- Job: guides the round stem of a suction pad on a glass lifter, so that the pad can slide 8 mm and settle on the glass.
- Datum: the holder plate's face on the pad's side; plus is away from the pad.
- Holder: plate from 0 to +12 mm, with a 35.4 mm hole.
- Stem: 19.92 mm, zinc plated. Its end washer, 34 mm across, must come to rest at +26. Its 32 mm collar must be stopped at -17.
- Spring: 39 mm outside, 2.5 mm wire, from -42 to -6. It needs a seat and centring at -6.
- Load: 1 kN sideways at -73 with the glass upright; 1 kN away from the holder with it flat.
- Users move pads between holders, so the guide must come out with hand tools.
- Outdoors, seldom greased.
- 1,200 a year.

The stem slides under side load with little grease, so I choose brass, which runs well on plated steel and turns quickly from bar.

A bore of 20 mm leaves 0.08 mm of play. It runs the full 43 mm between the two stops, because the load acts 56 mm in front of it and a short bore would jam. The two end faces are the stops themselves: the washer rests on one, the collar meets the other.

A 50 mm flange, 6 mm thick, bears on the holder and seats the spring at -6. In front of it a 32 mm spigot centres the spring, with 1 mm all round.

The 35 mm body passes through the holder and carries an M35 x 1.5 thread for a slotted nut, which takes the pull when the glass lies flat. The thread starts 2 mm inside the plate, after a 3 mm relief, so that the nut always clamps.

If the guide were round all over, no spanner could hold it while the slotted nut is turned, and a stiff thread would take it round with the nut. So the flange has two flats for a common 46 mm spanner, which still leave the 39 mm spring its whole seat.

CAD program (CadQuery, mm):

```python
"""Pad guide. Its z points away from the pad, as in the brief, but starts at the spring's far end: the holder's face lies at z = 42."""

import cadquery as cq

TUBE = 50
LUG_T = 12
PAD_Y = 104
STEM_D = 20
STEM_L = 68
COLLAR_D = 32
COLLAR_H = 17
PAD_TRAVEL = 8
GUIDE_D, GUIDE_FLANGE_D, GUIDE_FLANGE_T = 35, 50, 6
GUIDE_FLATS = 46  # across the flange, for the spanner that holds the guide while its nut is turned
LUG_Z = PAD_Y - TUBE - LUG_T
SPRING_L = LUG_Z - GUIDE_FLANGE_T


def half_section(profile):
    """The section through the axis z of a round piece, from its (diameter, z) corners."""
    return cq.Workplane("XZ").polyline([(d / 2, z) for d, z in profile]).close()


def groove(body, d, z0, z1, mouth):
    """Cuts a groove down, or out, to the diameter d from the diameter mouth."""
    ring = half_section([(d, z0), (mouth, z0), (mouth, z1), (d, z1)]).revolve(360, (0, 0, 0), (0, 1, 0))
    return body.cut(ring)


GUIDE_FOOT = COLLAR_H + PAD_TRAVEL
GUIDE_THREAD_Z = LUG_Z + LUG_T - 2
GUIDE_RELIEF = (GUIDE_D - 2.4, GUIDE_THREAD_Z - 3, GUIDE_THREAD_Z)
GUIDE_PROFILE = [(GUIDE_D - 2.4, STEM_L), (GUIDE_D, STEM_L - 1.2), (GUIDE_D, LUG_Z), (GUIDE_FLANGE_D - 1, LUG_Z), (GUIDE_FLANGE_D, LUG_Z - 0.5), (GUIDE_FLANGE_D, SPRING_L)]
GUIDE_SPIGOT = [(COLLAR_D, SPRING_L), (COLLAR_D, GUIDE_FOOT + 1), (COLLAR_D - 2, GUIDE_FOOT)]
GUIDE_BORE = [(STEM_D + 1, GUIDE_FOOT), (STEM_D, GUIDE_FOOT + 0.5), (STEM_D, STEM_L)]

guide = half_section(GUIDE_PROFILE + GUIDE_SPIGOT + GUIDE_BORE).revolve(360, (0, 0, 0), (0, 1, 0))
guide = groove(guide, *GUIDE_RELIEF, GUIDE_FLANGE_D)
flats = (
    cq.Workplane("XY", origin=(0, 0, LUG_Z))
    .pushPoints([(0, -GUIDE_FLATS), (0, GUIDE_FLATS)])  # only the flange reaches out this far
    .box(GUIDE_FLANGE_D, GUIDE_FLATS, 4 * GUIDE_FLANGE_T)
)

result = guide.cut(flats)
```
